Twelve crimped splice protectors, each 30 mm long, 1.2 thick and 3.2 high on edge, must lie side by side in a fibre cassette and be pressed in or lifted out singly with a fingertip, at no more than 25 N. The holder sits on the cassette's floor between end kerbs 26.2 apart and two hooks with faces 27.35 apart; the hooks are 6 wide, reach 0.45 inward, and have their undersides 5.25 above the floor. A cover closes 6.5 above that floor. Bending a protector could break the fibre in it. Indoor use, -25 to +70 °C, and 4,000 holders a year.

The 27 mm between hooks fixes the pitch: twelve slots at 2.2 make a comb 27.15 wide on a base 26 long. PA6 gives the spring, in a single moulding.

Each protector stands between two pairs of jaws. The jaws of a pair face each other, so their forces cancel and don't bend it. The slot narrows to 1.0 near the protector's top, a nip of 0.1 a side. A jaw about 0.8 thick, 3.5 wide and 2.9 long then presses with some 5 N while the PA6 is dry (2800 MPa); at friction 0.3, four of them hold with 6 N. Once the PA6 has taken up moisture from the room (about 1200 MPa), a jaw presses with some 2.2 N and four hold with 2.6 N, still ample for a protector of 0.2 g. Flared tops lead the protector in.

Neighbouring slots have their jaws at different places, 10 or 5.5 from the middle, so each jaw has free space behind it. Windows through the base let steel form the narrowing slots. Two ledges, 5.1 above the cassette's floor, go under the hooks with 0.15 to spare.

The part in FreeCAD (millimetres):

```python
"""Splice holder."""

import math

import FreeCAD as App
import Part
from FreeCAD import Vector

WALL = 1.5
SPLICES, SPLICE_PITCH, PROTECTOR = 12, 2.2, (30, 1.2, 3.2)
FIN_T = 0.75
FIN_H = 3.6
JAW_W, JAW_XS, NIP_Z, NIP = 3.5, (10, 5.5), 2.9, 0.1
HOLDER = (26, SPLICES * SPLICE_PITCH + FIN_T)
HOOK_W = 6
SIDES = (-1, 1)


def jaw_places():
    """Where a pair of jaws grips a protector; neighbouring slots have their jaws apart, so that each springs freely."""
    return [(s * JAW_XS[k % 2], SPLICE_PITCH * (k - (SPLICES - 1) / 2)) for k in range(SPLICES) for s in SIDES]


def lofted(rows):
    """A block through rectangles, from (z, length, width) rows, at each of the jaw places."""
    wires = []
    for z, length, width in rows:
        x, y = length / 2, width / 2
        corners = [Vector(-x, -y, z), Vector(x, -y, z), Vector(x, y, z), Vector(-x, y, z)]
        wires.append(Part.makePolygon(corners + corners[:1]))
    block = Part.makeLoft(wires, True, True)
    return [block.translated(Vector(x, y, 0)) for x, y in jaw_places()]


def holder_windows():
    """The slot between each pair of jaws: clear of the protector at their root, and nipping it near their top; it is moulded through the base."""
    slot = SPLICE_PITCH - FIN_T
    return lofted([(0, JAW_W + 0.8, slot + 0.05), (WALL, JAW_W + 0.7, slot), (WALL + NIP_Z, JAW_W + 0.4, PROTECTOR[1] - 2 * NIP)])


pair, top = SPLICE_PITCH + FIN_T, WALL + FIN_H
holder = Part.makeBox(*HOLDER, WALL, Vector(-HOLDER[0] / 2, -HOLDER[1] / 2, 0))
# Each protector lies between two pairs of opposed jaws, which don't bend it; their tops lead it in
holder = (
    holder.fuse(lofted([(WALL, JAW_W, pair), (top, JAW_W - 0.08, pair - 0.08)]))
    .cut(lofted([(WALL + NIP_Z, JAW_W + 0.4, PROTECTOR[1] - 2 * NIP), (top, JAW_W + 0.4, PROTECTOR[1] + 0.4)]))
    .cut(holder_windows())
)
# Two ledges for the cassette's hooks
x, y = (HOOK_W - 2) / 2, FIN_T / 2
inset = FIN_H * math.tan(math.radians(0.6))
ledge = Part.makeWedge(-x, 0, -y, -y + inset, -x + inset, x, FIN_H, y, y - inset, x - inset)
ledge = ledge.rotated(Vector(0, 0, 0), Vector(1, 0, 0), 90)
ledges = [ledge.translated(Vector(0, s * (HOLDER[1] - FIN_T) / 2, WALL)) for s in SIDES]

result = holder.fuse(ledges).removeSplitter()
Part.show(result)
```
